- One of two folding blades on a drone's rotor that turns clockwise, seen from above.
- The rotor is 533 mm across, with a pitch of 254 mm.
- The blade pivots 24 mm from the rotor's axis on a 5.94 mm post. The hub leaves a gap 7 mm high there, shared with two 0.5 mm washers of 14 mm diameter.
- It swings 120 degrees each way to fold, and finds its own line in flight.
- Thrust: 45 N for the rotor at most, at up to 4,700 rpm.
- Rain, sun and knocks in transport.
- 8,000 a year.

Half the thrust, 22.5 N, acts some 167 mm beyond the neck. On its rounded section of 17 x 5.6 mm, about 65 mm³, that is 58 MPa. At 4,700 rpm the blade, about 32 g centred some 112 mm from the rotor's axis, also pulls outward with about 870 N. That adds 10 MPa on the neck's 83 mm², so 68 MPa in all, and presses the bore on its post with 24 MPa. The blade's mass lies some 3 mm below the neck, so the pull bends it upward too until it has flexed that far; beyond that it relieves the neck. Glass-filled nylon bears this and survives knocks, and a mould repeats the twist from blade to blade. The neck still wants an endurance test.

The root is a disc 17 mm across and 6 mm thick, with a 6.1 mm bore for the post. The blade reaches 242 mm from the pivot. Its angle follows the pitch: 28 degrees at 52 mm, where the blade is widest, 45 mm seen from above, and 8 degrees at the tip. Nearer the root it flattens out, so that it runs into the flat disc. Thickness falls from 5.6 to 1.4 mm, which keeps the weight near the pivot. The edges are blunt enough for the mould to fill.

The part in build123d (millimetres):

```python
"""Blade CW."""

import math
from functools import cache
from build123d import *

UP = (0, 0, 1)
DOWN = (0, 0, -1)
PIVOT_D = 6
BLADE_ROOT_D = 17
BLADE_ROOT_T = 6
BLADE_ROWS = [(4.5, 6, -6, 0, 5.6), (16, 13, -14, 6, 5.6), (32, 16, -24, 23, 4.8), (52, 17, -28, 28, 4.4), (80, 16, -26, 21, 3.8), (110, 15, -23, 17, 3.2),
              (140, 14, -19, 14, 2.8), (172, 13, -15, 12, 2.4), (202, 12, -12, 10, 2), (224, 6, -12, 9, 1.7), (242, -7, -15, 8, 1.4)]
BLADE_DROOP = 2.2


def outline(corners, level=0, inset=0, axis="z"):
    """A sketch square to the axis: a polygon of corners (a, b, radius), drawn in by inset."""
    flat = [Vector(c[0], c[1]) for c in corners]
    hand = math.copysign(1, sum(a.cross(b).Z for a, b in zip(flat, flat[1:] + flat[:1])))
    lay = {"z": lambda p: (p.X, p.Y, level), "y": lambda p: (p.X, level, p.Y), "x": lambda p: (level, p.X, p.Y)}[axis]
    bends = []
    for k, corner in enumerate(corners):
        into, out = (flat[k] - flat[k - 1]).normalized(), (flat[(k + 1) % len(flat)] - flat[k]).normalized()
        point = flat[k] + Vector(-into.Y - out.Y, into.X + out.X) * (hand * inset / (1 + into.dot(out)))
        if len(corner) < 3 or not corner[2]:
            bends.append([lay(point)])
            continue
        turn = math.atan2(into.cross(out).Z, into.dot(out))
        radius = max(corner[2] - inset * hand * math.copysign(1, turn), 0.4)
        leg, bulge = radius * math.tan(abs(turn) / 2), radius / math.cos(turn / 2) - radius
        bends.append([lay(point - into * leg), lay(point + (out - into).normalized() * bulge), lay(point + out * leg)])
    edges = []
    for before, bend in zip(bends[-1:] + bends, bends):
        edges.append(Edge.make_line(before[-1], bend[0]))
        if len(bend) > 1:
            edges.append(Edge.make_three_point_arc(*bend))
    return Face(Wire(edges))


def cone(d0, d1, length, at, way=UP):
    plane = Plane(at, z_dir=way)
    return Solid.make_cylinder(d0 / 2, length, plane) if d0 == d1 else Solid.make_cone(d0 / 2, d1 / 2, length, plane)


def rods(d, length, places, way=UP, mode=Mode.ADD):
    add([cone(d, d, length, at, way) for at in places], mode=mode)


def holes(d, depth, places, way=DOWN):
    rods(d, depth, places, way, Mode.SUBTRACT)


def camber_line(row, share):
    """A point on a blade section's middle line; share runs from the leading (0) to the trailing edge (1)."""
    span, lead, trail, angle, _ = row
    y = lead + (trail - lead) * share
    arch = 0.14 * (lead - trail) * min(angle / 15, 1)
    return Vector(span, y, y * math.tan(math.radians(angle)) + arch * (share * (1 - share) - 0.2) - BLADE_DROOP * min(max(span - 16, 0) / 50, 1))


def aerofoil(row):
    points = []
    for k in range(16):
        turn = math.pi / 2 + k * math.pi / 8
        fullness = math.tanh(2.4 * math.sin(turn))  # edges blunt enough to fill
        points.append(camber_line(row, (1 - math.cos(turn)) / 2) + Vector(0, 0, row[4] / 2 * fullness * (0.95 + 0.2 * math.cos(turn))))
    return Face(Wire([Edge.make_spline(points, periodic=True, parameters=list(range(17)))]))


@cache
def make_blade_ccw():
    with BuildPart() as blade:
        loft([aerofoil(row) for row in BLADE_ROWS])
        r, half = BLADE_ROOT_D / 2, BLADE_ROOT_T / 2
        revolve(outline([(0, -half), (r - 0.15, -half), (r, 0), (r - 0.15, half), (0, half)], axis="y").rotate(Axis.Z, 180), Axis.Z)
        holes(PIVOT_D + 0.1, BLADE_ROOT_T, [(0, 0, half)])
    return blade.part


@cache
def make_blade_cw():
    with BuildPart() as blade:
        add(make_blade_ccw())
        mirror(about=Plane.XZ, mode=Mode.REPLACE)
    return blade.part


result = make_blade_cw()
```
